All connections of a rack-mounted 13.56 MHz matching box pass through its rear panel, which closes a body 448 mm wide and 144 mm high and returns up to 31.6 A rms from the output jack's shell to the case floor. Seen from the front, and measured in mm from the centre line and from a level 3 mm below the body, it carries an N jack at (-77, 65) with a 10 mm insulator and M3 holes 18.3 mm square, a 7-16 jack at (0, 65) with a 22 mm insulator and holes 24.7 mm square, a mains inlet at (-165, 52) with a 27.1 x 31.6 mm body and screws 40 mm apart across, and an M12 interlock socket at (-148, 104). Flanges of floor, top rail, side walls and a partition at x = -105, with its screws at x = -115, meet its inner face; it also needs an earth point inside for the mains and one outside for the chamber's bond, and 200 are made a year.

The case already has flanges all round, so this is a flat sheet, 448 x 150 x 2 mm. It stands 3 mm past floor and cover. Laser cutting makes every opening in one setting, and a conductive conversion coat keeps the joints conducting.

RF current leaves the output jack's shell through the panel into the floor. Seven of the seventeen case screws therefore go into the floor, two of them 20 mm either side of that jack and one 13 mm beside the N jack.

The jack holes are 11 and 23 mm, 0.5 mm clear of the insulators all round. Clinch nuts behind the panel take the screws of jacks and inlet, so these are fitted from outside.

Two 4 mm holes take clinched M4 earth studs. The inner one is near the inlet; the outer one, for the chamber's bond, is 60 mm from the output jack.

The part in CadQuery (millimetres):

```python
"""Rear panel, seen from behind, so x runs opposite to the brief's.

The origin is the middle of the inner face, 75 mm above the brief's level; +Z points out of the case.
"""

import cadquery as cq

PANEL_H = 150
MID = PANEL_H / 2
C1_X = -37
PANEL_SCREW_Z = 14
T = 2  # sheet
BODY_W = 448
WALL_H = 140
TOP_Z = MID + WALL_H / 2
ROW_X = (-165, -55, 55, 165)  # screws across, into floor and top rail
INSET = 12
PARTITION_X = -105  # the partition's wall; its flange is screwed 10 mm further out
CLEAR = {3: 3.4, 4: 4.5, 5: 5.5}
CLINCH_HOLE = {3: 4.2, 4: 5.4, 5: 6.4}
RETURN_X = (-90, -20, 20)  # the floor is the RF return: more screws join it to the rear panel under the jacks
INPUT_COIL = dict(turns=4, pitch=10)  # the coil inside, from C1_X to the N jack: its length places that jack
INPUT_X, OUTPUT_X = C1_X - INPUT_COIL["turns"] * INPUT_COIL["pitch"], 0
JACK_Z = 65
N_JACK = dict(holes=18.3, core=10)  # IEC 61169-16
DIN_JACK = dict(holes=24.7, core=22)  # 7-16, IEC 61169-4
INLET_CUT = (27.5, 32)
INLET_SCREWS = 40
SOCKET_HOLE = 12.2


def rear(x, z):
    """A place of the product, on the panel as seen from behind."""
    return (-x, z - MID)


INPUT_AT, OUTPUT_AT, INLET_AT, SOCKET_AT, BOND_AT = (
    rear(x, z) for x, z in ((INPUT_X, JACK_Z), (OUTPUT_X, JACK_Z), (-165, 52), (-148, 104), (60, JACK_Z)))
EARTH_AT = rear(-185, 104)
SEAM_X = (-(BODY_W / 2 - INSET), PARTITION_X + T - INSET, BODY_W / 2 - INSET)  # side walls and partition
SCREWS = (
    [rear(x, MID + s * WALL_H / 4) for x in SEAM_X for s in (-1, 1)]
    + [rear(x, PANEL_SCREW_Z) for x in ROW_X + RETURN_X]
    + [rear(x, TOP_Z - INSET) for x in ROW_X]
)


def holes(body, places, d):
    """Holes through the panel at places on its outer face."""
    return body.faces(">Z").workplane(origin=(0, 0, 0)).pushPoints(places).hole(d)


def grid(at, dx, dy=0):
    """Two or four places about the middle of a face."""
    return [(at[0] + sx * dx / 2, at[1] + sy * dy / 2)
            for sx in (-1, 1) for sy in ((-1, 1) if dy else (0,))]


inlet = (
    cq.Workplane("XY")
    .box(*INLET_CUT, T, centered=(True, True, False))
    .edges("|Z").fillet(1)
    .translate((*INLET_AT, 0))
)
panel = (
    cq.Workplane("XY")
    .box(BODY_W, PANEL_H, T, centered=(True, True, False))
    .edges("|Z").fillet(1)
    .cut(inlet)
)
panel = holes(panel, SCREWS, CLEAR[3])
panel = holes(
    panel,
    grid(INPUT_AT, N_JACK["holes"], N_JACK["holes"])
    + grid(OUTPUT_AT, DIN_JACK["holes"], DIN_JACK["holes"])
    + grid(INLET_AT, INLET_SCREWS),
    CLINCH_HOLE[3],
)
panel = holes(panel, [INPUT_AT], N_JACK["core"] + 1)
panel = holes(panel, [OUTPUT_AT], DIN_JACK["core"] + 1)
panel = holes(panel, [SOCKET_AT], SOCKET_HOLE)
panel = holes(panel, [EARTH_AT, BOND_AT], 4)

result = panel
```
